Four of these brackets hold a spring case on the side of a reel's drum, at quarter turns; 8,000 a year. Heights count from the drum flange's outer face, radii from the drum's axis.

- The case is 1 mm stainless sheet. Its outer side lies 7.5 mm above the flange and is flat out to a radius of 143 mm. The bracket stays on the case for good.
- The flange is flat from a radius of 157 mm. An M6 stud stands on it at 180 mm, with a weld foot 7.5 mm across and 1 mm high. The case must come off there with a spanner.
- Fixed parts of the frame pass 14 mm above the flange.
- Case and spring weigh 15 kg, with their centre 46 mm below the case's outer side, and pull round with 19 N m. The drum turns, so the weight's load alternates.
- Wet surroundings.

The bracket has to step down 7.5 mm between two flat faces, so it is a cranked strip: 304, 20 mm wide and 2 mm thick. It runs from a radius of 105 to 192 mm. That leaves 38 mm on the case for spot welds, and the crank lies between 149 and 164 mm, past the case's edge.

The torque gives each bracket only 19,000/180/4 = 26 N. The hanging weight matters more. 150 N acting 46 mm from the brackets' plane loads the top and bottom ones with about 19 N each, along the axis. Over 37 mm from the case's flat to the stud, that bends the strip at about 53 MPa, low enough for a load that reverses every turn.

The hole is 8 mm, not the usual 6.6, so that it drops over the stud's weld foot and the strip lies flat. A flange nut covers it.

Laser and press brake make it, with a 2 mm inside radius and R3 corners.

The part in CadQuery (millimetres):

```python
"""Case tab. It steps down from the case's floor to the flange, which lies under z = 0."""

import math

import cadquery as cq

CORNER_R = 6
CASE_PROUD = 7.5
TAB_FROM = 105
TAB_CRANK = (149, 164)
TAB_TO = 192
TAB_W = 20
TAB_T = 2
STUD_R = 180
TAB_HOLE = 8

# The crank's corners lie on the bisectors of its bends
slope = math.atan2(CASE_PROUD, TAB_CRANK[1] - TAB_CRANK[0])
shift = TAB_T / 2 * math.tan(slope / 2)
top = [(TAB_CRANK[0] + shift, CASE_PROUD + TAB_T), (TAB_CRANK[1] + shift, TAB_T)]
bottom = [(TAB_CRANK[0] - shift, CASE_PROUD), (TAB_CRANK[1] - shift, 0)]


def bend_edges(a, b):
    """The two edges across the tab at the profile points a and b."""
    nearest = cq.selectors.NearestToPointSelector
    return nearest((a[0], 0, a[1])) + nearest((b[0], 0, b[1]))


result = (
    cq.Workplane("XZ")
    .polyline(
        [(TAB_FROM, CASE_PROUD + TAB_T)]
        + top
        + [(TAB_TO, TAB_T), (TAB_TO, 0)]
        + bottom[::-1]
        + [(TAB_FROM, CASE_PROUD)]
    )
    .close()
    .extrude(TAB_W / 2, both=True)
    # bends: outside, then inside
    .edges(bend_edges(top[0], bottom[1]))
    .fillet(2 * TAB_T)
    .edges(bend_edges(bottom[0], top[1]))
    .fillet(TAB_T)
    # corners of both ends
    .edges("|Z and (<X or >X)")
    .fillet(CORNER_R / 2)
    .faces(">Z")
    .workplane(origin=(STUD_R, 0, 0))
    .hole(TAB_HOLE)
)
```
